We need the stiff inside of a prosthetic little finger's end segment, 400 a year. It turns on a 3 mm steel pin in a fork 11.2 mm wide; take that pin's axis as datum.

A 1.5 mm steel link in the middle plane moves the segment through a 2 mm pin, 6.2 mm forward of the axis and 4.9 mm to the palm side. A torsion spring, 7.2 mm in diameter and just under 7 mm long, sits round the inner ends of two bronze bushes, 4 mm in outside diameter, which all but meet in the middle. One leg of the spring pushes on the segment 3.8 mm ahead of the axis.

Soft rubber covers the segment to a fingertip 14 mm wide and 12.5 mm deep, which ends 35 mm from the axis. At full motor torque the tip presses with 12 N at 27 mm, and the link pulls with about 80 N. Sweat and rain reach it.

The segment needs stiffness, two accurate cross holes and little weight. Glass-filled nylon, PA6-GF30, moulded between two halves, gives the shape. The cross holes are reamed in a jig afterwards, which keeps side cores out of the mould.

The hub has a radius of 3.6 mm and fills 11 mm of the fork. A gap of 7.2 mm in its middle takes the spring and leaves two cheeks of 1.9 mm for the bushes. The gap's end wall, 3.8 mm ahead of the axis, takes the spring's leg.

A 2 mm slot lets the link in. The link's pin bears on about 8 mm of nylon: 80 / (2 x 8) = 5 MPa, which is low.

Forward of the hub runs a flat blade, 4.4 mm thick at its root and about 3 at its end. It narrows from 11 to 6 mm and stops 10 mm short of the fingertip, so that the tip itself stays soft. The outer side walls have 1° of draft, those of the gap and the slot 0.5° each.

CAD program (FreeCAD, mm):

```python
"""Little core."""

import math
import FreeCAD as App
import Part
from FreeCAD import Vector

TIP_LENGTH = {"Long": 52, "Ring": 42, "Little": 35}
HOUSING_WIDTH = 11
BUSH_D = 4
DOWEL_D = 2
HUB_R = 3.6
CORE_GAP = 7.2
CORE_GAP_END = 3.8
CORE_SLOT = 2
CRANK, CRANK_R = (6.2, 4.9), 2.3  # the coupling link's pin in the fingertip
BLADE_ROOT, BLADE_WAIST, BLADE_SHORT, BLADE_TIP, BLADE_THICK = 11, 16, 10, 6, (4.4, 3)
DRAFT = 1
TAPER = math.tan(math.radians(DRAFT))
XZ = App.Placement(Vector(), App.Rotation(Vector(1, 0, 0), 90))  # normal -y
YZ = App.Placement(Vector(), App.Rotation(Vector(1, 1, 1), 120))  # normal +x


def polar(r, angle):
    return r * math.cos(math.radians(angle)), r * math.sin(math.radians(angle))


def rod(d, start, end, at=Vector(0, 0, 0), along=Vector(0, 0, 1)):
    return Part.makeCylinder(d / 2, end - start, at + along * start, along)


def belt(circles):
    """The face inside a belt round circles (x, y, r), listed counter-clockwise; r = 0 is a corner."""
    following = circles[1:] + circles[:1]
    spans = []
    for (x, y, r), (u, v, s) in zip(circles, following):
        angle = math.degrees(math.atan2(v - y, u - x) - math.acos((r - s) / math.hypot(u - x, v - y)))
        out = Vector(*polar(1, angle))
        spans.append((Vector(x, y, 0) + out * r, Vector(u, v, 0) + out * s, angle))
    edges = []
    for (a, b, angle), (c, _, turn), (x, y, r) in zip(spans, spans[1:] + spans[:1], following):
        edges.append(Part.LineSegment(a, b).toShape())
        if r:
            middle = Vector(x, y, 0) + Vector(*polar(r, angle + (turn - angle) % 360 / 2))
            edges.append(Part.Arc(b, middle, c).toShape())
    return Part.Face(Part.Wire(edges))


def polygon(points, z=0):
    return Part.makePolygon([Vector(x, y, z) for x, y in points + points[:1]])


def prism(points, start, end, plane):
    """A polygon, drawn out between two heights over a plane."""
    solid = Part.Face(polygon(points, start)).extrude(Vector(0, 0, end - start))
    return solid.transformed(plane.toMatrix())


def blade_plan(size, grow=0.0):
    end, w = TIP_LENGTH[size] - BLADE_SHORT + grow, HOUSING_WIDTH / 2 + grow
    return [(-8, -w), (BLADE_WAIST, -w), (end, -BLADE_TIP / 2 - grow), (end, BLADE_TIP / 2 + grow), (BLADE_WAIST, w), (-8, w)]


def tip_core_blank(size):
    """The fingertip's core as moulded, parted on z = 0"""
    end, (root, tip) = TIP_LENGTH[size] - BLADE_SHORT, BLADE_THICK
    fork = lambda width, floor: [(s * (width / 2 + TAPER * z / 2), z) for s, z in ((-1, floor), (1, floor), (1, 8), (-1, 8))]
    profile = belt([
        (0, 0, HUB_R),
        (BLADE_ROOT, -root / 2, 0),
        (end + 1, -tip / 2, 0),
        (end + 1, tip / 2, 0),
        (BLADE_ROOT, root / 2, 0),
        (*CRANK, CRANK_R),
    ])
    profile.translate(Vector(0, 0, -8))
    part = profile.extrude(Vector(0, 0, 16)).transformed(XZ.toMatrix())
    part = part.common(Part.makeLoft([polygon(blade_plan(size, -TAPER * abs(z)), z) for z in (-8, 0, 8)], True, True))
    # room for the spring, whose leg bears on its end wall, and the slot for the coupling link
    room = prism(fork(CORE_GAP, -5), -5, 6, YZ).common(
        prism([(-5, -5), (CORE_GAP_END - 5 * TAPER, -5), (CORE_GAP_END + 8 * TAPER, 8), (-5, 8)], -5, 5, XZ))
    slot = prism(fork(CORE_SLOT, -0.5), 0, 15, YZ).common(
        prism([(0, -5), (BLADE_ROOT - 5, -5), (BLADE_ROOT + 3, 8), (0, 8)], -5, 5, XZ))
    return part.cut(room).cut(slot)


size = "Little"

part = tip_core_blank(size)
part = part.cut(rod(BUSH_D, -8, 8, along=Vector(0, 1, 0)))
part = part.cut(rod(DOWEL_D, -8, 8, Vector(CRANK[0], 0, CRANK[1]), Vector(0, 1, 0)))

result = part.removeSplitter()
Part.show(result)
```
